A solar buoy carries its lamp, or a customer's sensor, on an upright beside the solar panel. Heights count from the panel's underside. Two M6 screws come level out of the panel's rim at 7.75 and 20.75 mm, pass through a spacer 25 mm square and 12 mm thick, against which the upright sits, and pull on a threaded block, 20 mm square and 30 mm long, which stands inside the upright's foot, centred between them. At the top an angle plate, 40 mm wide, is riveted to the side that faces the panel, by two 4 mm rivets 20 and 42 mm below its top face; that face must be at least 270 mm up. A hand may pull level with 100 N, 10 mm below the top. Rain must drain; 60 a year are wanted for outdoor use.

A square tube gives flat faces for both plate and spacer, takes the block inside, and needs only a saw and a drill. Anodised 6063 of 25 × 25 × 2 leaves a 21 mm bore: the 20 mm block slides in but cannot turn, and rain runs out past it.

The length is 282. Four of these lie below the panel's underside, because the block reaches 0.75 below it and should be covered; the top then stands at 278.

All holes are in the one wall that faces the panel: two of 6.6 for the screws, two of 4.1 for the rivets. The other three walls stay whole.

The worst section is at the upper screw hole: 100 N × 247 mm = 24.7 N m. With the hole taken out, the section modulus is about 1,040 mm³, so the stress is 24 MPa. The sawn edges are tumbled, since hands will hold it.

The part in FreeCAD (millimetres):

```python
"""Post. Its foot is at z = 0, 4 below the panel's underside. Its -x wall faces the panel; tumbling breaks its sawn edges by 0.3."""

import FreeCAD as App
import Part
from FreeCAD import Vector

CLEAR = {3: 3.4, 4: 4.5, 5: 5.5, 6: 6.6}  # clearance holes
PANEL_H = 35
PANEL_WALL = 1.5
GLASS_T = 4
GLASS_BED = 0.5
GLASS_GROOVE = GLASS_T + 2 * GLASS_BED
PANEL_ROOM = PANEL_H - GLASS_GROOVE - 3 * PANEL_WALL  # clear height inside the rim
POST = 25
POST_R = 2
POST_L = 282
POST_DROP = 4
POST_WALL = 2
POST_SCREWS = (-6.5, 6.5)
POST_SEAT = PANEL_WALL + PANEL_ROOM / 2
RIVET_HOLE = 4.1
RIVETS = (20, 42)


def wall_hole(diameter, z):
    """A cylinder through the -x wall at height z."""
    return Part.makeCylinder(diameter / 2, 2 * POST_WALL, Vector(-POST / 2, 0, z), Vector(1, 0, 0))


post = Part.makeBox(POST, POST, POST_L, Vector(-POST / 2, -POST / 2, 0))
post = post.makeFillet(POST_R, [e for e in post.Edges if abs(e.Length - POST_L) < 1e-6])

inside = POST - 2 * POST_WALL
post = post.cut(Part.makeBox(inside, inside, POST_L, Vector(-inside / 2, -inside / 2, 0)))

holes = [wall_hole(CLEAR[6], POST_DROP + POST_SEAT + z) for z in POST_SCREWS]
holes += [wall_hole(RIVET_HOLE, POST_L - z) for z in RIVETS]

result = post.cut(holes)
Part.show(result)
```
